- Needed: 100 a year, for a parachute-recovered target drone.
- Job: the top half of the fore body, from y 1,920 to 3,060 (from the tail tip; heights from the body axis). The parachute leaves upward through it.
- Outside radius: 120 up to y 2,340, 114 at 2,550, 96 at 2,800, 65 at 3,060.
- Lower half: meets it at height 0.
- Longerons bonded inside, each 2 thick and ending at y 2,334: on each side an aluminium one from y 1,620, at heights 30 to 53, which carries the nose across the seam at y 1,920 and is the lid's seat; and a polycarbonate one that laps both halves, 24 above and below height 0.
- Parachute pack: 160 wide, y 1,934 to 2,240. Its fabric drags over whatever edges it passes.
- Lid: y 1,920.8 to 2,330, front corners of radius 34 in plan, side edges ending at height 40.8. It needs 0.8 mm of gap.
- Frames inside at y 2,326, 2,690 and 2,857, each 8 thick; a ring seat from y 3,042 to 3,060.
- Load: 500 N m of bending at y 1,920 in a 6 g pull-up, shared with the lower half.

A parachute opening takes most of this shell's rear third, so what is left there has to carry the nose. I keep a 40 mm high sill on each side. Together with a 3 mm lower half, the open section has a modulus of about 34,000 mm³, and 500 N m gives 15 MPa along the sill. Polycarbonate yields near 60 MPa. The glued butt at y 1,920 isn't trusted with that pull: the aluminium longerons inside the sills carry it across.

The shell is vacuum formed in a hollow tool, so the tapering outside comes out true, and then routed. The opening runs out at the rear end and stops at y 2,330.8, with front corners of 34.8 mm: the lid's outline plus its gap. Everything above the sills goes, which leaves the 160 mm pack a clear way up.

The aluminium longerons cover the sills' inner edges, so a chamfer there would spare the fabric nothing. What the canopy can drag over is first the longerons' top edges, 13 mm above the sills, which must be deburred, and then the opening's outer edge. That outer edge gets a 0.4 mm chamfer, along both sills and round the front: cut straight down, the skin would be left with an edge of about 30° at the front corners, just above the sills. Some 2 mm in each inside corner, where sill and front meet, is scraped by hand. Ahead of the opening the half tube is whole. Its edges stop 0.08 mm short of each butt joint for adhesive.

The model, in CadQuery:

```python
"""Fore upper shell."""

import math
import cadquery as cq

BODY_R = 120
WALL = 3
NOSE_LINE = [(BODY_R, 2340), (114, 2550), (96, 2800), (65, 3060), (31, 3260), (4, 3396)]  # radius, y
BREAK_Y = 1920  # seam between body and fore body
CONE_Y = 3060  # seam of the nose cone
BUTT = 0.08
SEAM = 0.8  # gap round a hatch
LID_HALF, LID_REAR, LID_FRONT, LID_FRONT_R = 116, BREAK_Y + SEAM, 2330, 34
LID_SILL = 40  # it wraps down to a sill at that height
EDGE_CHAMFER = 0.4  # on the opening's outer edge, which the canopy can drag over


def sin(angle):
    return math.sin(math.radians(angle))


def cos(angle):
    return math.cos(math.radians(angle))


def steps(a, b, count):
    return [a + (b - a) * k / count for k in range(count + 1)]


def hull(inset=0):
    """The body forward of the break, or the body within a face that lies inset under its skin."""
    points, tangents = NOSE_LINE, [(0, 1), (-sin(13), cos(13))]
    if inset:
        line = cq.Edge.makeSpline([cq.Vector(*p) for p in points], [cq.Vector(*t) for t in tangents])
        points = []
        for k in steps(0, 1, 14):
            p, t = line.positionAt(k), line.tangentAt(k)
            points.append((p.x - t.y * inset, p.y + t.x * inset))
    return (
        cq.Workplane("XY")
        .moveTo(0, BREAK_Y)
        .lineTo(points[0][0], BREAK_Y)
        .lineTo(*points[0])
        .spline(points[1:], tangents=tangents, includeCurrent=True)
        .lineTo(0, points[-1][1])
        .close()
        .revolve(360, (0, 0), (0, -1))
    )


def half_shell():
    """The upper half of the body's skin, short of its neighbours by the bond line."""
    room = cq.Workplane("XY", origin=(0, BREAK_Y + BUTT, BUTT)).box(
        4 * BODY_R, CONE_Y - BREAK_Y - 2 * BUTT, 2 * BODY_R, centered=(True, False, False)
    )
    return hull().cut(hull(WALL)).intersect(room)


def fore_upper_cuts():
    """The hatch's opening, grown by the seam and run out past its open rear end."""
    rear = LID_REAR - SEAM - 20
    return (
        cq.Workplane("XY", origin=(0, rear, LID_SILL))
        .box(2 * (LID_HALF + SEAM), LID_FRONT + SEAM - rear, BODY_R, centered=(True, False, False))
        .edges("|Z and >Y")
        .fillet(LID_FRONT_R + SEAM)
    )


def skin_angle(above):
    """Angle from the crown at which the skin lies that far above the sills."""
    return math.degrees(math.acos((LID_SILL + above) / BODY_R))


def front_rim(angle):
    """A point of the opening's outer edge round the front, by its angle from the crown."""
    r, x = LID_FRONT_R + SEAM, BODY_R * sin(angle)
    past = max(abs(x) - (LID_HALF + SEAM - r), 0)
    return x, LID_FRONT + SEAM - r + math.sqrt(r**2 - past**2), BODY_R * cos(angle)


def sill_bevels():
    """What the chamfer takes off along each sill. It stops just short of the inside corners, which are scraped by hand."""
    c, (x0, y0, z0) = EDGE_CHAMFER, front_rim(skin_angle(0))
    rear = BREAK_Y - 1
    return (
        cq.Workplane("XZ", origin=(0, rear, 0))
        .polyline([(x0 - c - 0.7, z0 + 0.5), (x0 - c + 1.4, z0 - 1), (x0 - c + 1.4, z0 + 0.5)])
        .close()
        .extrude(-(y0 - 0.5 - rear))
        .mirror("YZ", union=True)
    )


def front_bevel():
    """What the chamfer takes off round the front, again just short of the inside corners."""
    c, end = EDGE_CHAMFER, skin_angle(1)
    rim = [front_rim(angle) for angle in steps(-end, end, 60)]
    row = [
        cq.Wire.makePolygon(
            [cq.Vector(x, y - 0.5, z - c - 0.5), cq.Vector(x, y + c + 0.5, z + 0.5), cq.Vector(x, y - 0.5, z + 0.5)],
            close=True,
        )
        for x, y, z in rim
    ]
    return cq.Workplane(obj=cq.Solid.makeLoft(row, True))


result = (
    half_shell()
    .cut(fore_upper_cuts())
    .cut(sill_bevels())  # the inner edges need none, for the longerons cover them
    .cut(front_bevel())
)
```
